Two toothed belts in a robot's wrist run between fixed shafts, so something else must take up their slack. Design the adjustable carrier for the idler; each robot has two, which makes 800 a year.

- It stands on a flat aluminium face with one M4 thread, 9 mm deep.
- The idler is a pair of ball bearings, 17 × 26 × 5 each, side by side. The belt is 10 mm wide and runs from 2.75 to 12.75 mm above the face.
- A cover lies 13.5 mm above the face.
- The idler's centre must be able to move 5 mm across the belt, to take up about 2 mm of belt length.
- Side force up to 50 N, at 5,100 rpm of the bearings.
- Set by hand with simple tools while the cover is off, and it must then stay put.

With one screw and no room for a slide, turning the carrier about its screw is the simplest adjustment. The screw's hole lies 2.5 mm off the journal's centre, so half a turn moves the idler by 5 mm.

I turn it from C45 bar and blacken it. A foot of Ø19.5, 2.75 mm high, lifts the bearings to the belt and touches only their inner rings. The journal is Ø17.005 and 10 mm long, a light press fit for both bearings.

The M4 head sinks 4 mm, flush with the top, which leaves 0.75 mm under the cover. Even on the near side, 2.25 mm of wall remains between the head's room and the journal. A Ø3 hole, 5 mm deep, on the other side takes a pin: the fitter turns the carrier with it until the belt is tight, and holds it there while tightening the screw. Friction under the foot then keeps the setting.

The model, in FreeCAD:

```python
"""Idler eccentric."""

import FreeCAD as App
import Part
from FreeCAD import Vector

WRIST_BELT = 10
FORK_HALF = 58
IDLER_BORE = 17
IDLER_THROW = 2.5
BEARING_GRIP = 0.005
PULLEY_Y = 65.75  # middle of the wrist belts
CLEARANCE = {3: 3.4, 4: 4.5, 5: 5.5, 6: 6.6, 8: 9, 10: 11}
HEAD = {3: (5.5, 2.5), 4: (7, 3), 5: (8.5, 4), 6: (10, 5), 8: (13, 6), 10: (16, 8)}  # ISO 4762: diameter, key


def drilled(seat, d, depth, point=0.36):
    """A blind hole down from its seat. point: of the drill, as a share of its radius."""
    r = d / 2
    floor = seat - Vector(0, 0, depth)
    tip = Part.makeCone(0, r, point * r, floor - Vector(0, 0, point * r))
    return Part.makeCylinder(r, depth + 0.5, floor).fuse(tip).removeSplitter()


ECCENTRIC_SHOULDER, ECCENTRIC_TOP = (PULLEY_Y - FORK_HALF + way * WRIST_BELT / 2 for way in (-1, 1))


def sunk(seat, screw, depth, thick):
    """Counterbored clearance holes."""
    screw_seat = Part.makeCylinder((HEAD[screw][0] + 0.5) / 2, depth + 0.5, seat - Vector(0, 0, depth))
    hole = Part.makeCylinder(CLEARANCE[screw] / 2, thick + 1, seat - Vector(0, 0, thick + 0.5))
    return [screw_seat, hole]


def make_idler_eccentric():  # turned about its screw until the belt is tight, and clamped
    flange = Part.makeCylinder(IDLER_BORE / 2 + 1.25, ECCENTRIC_SHOULDER)
    journal = Part.makeCylinder((IDLER_BORE + BEARING_GRIP) / 2, ECCENTRIC_TOP - ECCENTRIC_SHOULDER, Vector(0, 0, ECCENTRIC_SHOULDER))
    piece = flange.fuse(journal).removeSplitter()
    for z, size in ((0, 0.3), (ECCENTRIC_TOP, 0.5)):
        piece = piece.makeChamfer(size, [e for e in piece.Edges if abs(e.CenterOfMass.z - z) < 1e-4])

    cuts = sunk(Vector(-IDLER_THROW, 0, ECCENTRIC_TOP), 4, 4, ECCENTRIC_TOP)
    cuts.append(drilled(Vector(5, 0, ECCENTRIC_TOP), 3, 5))  # hole for the turning pin
    for tool in cuts:
        piece = piece.cut(tool)
    return piece


result = make_idler_eccentric()
Part.show(result)
```
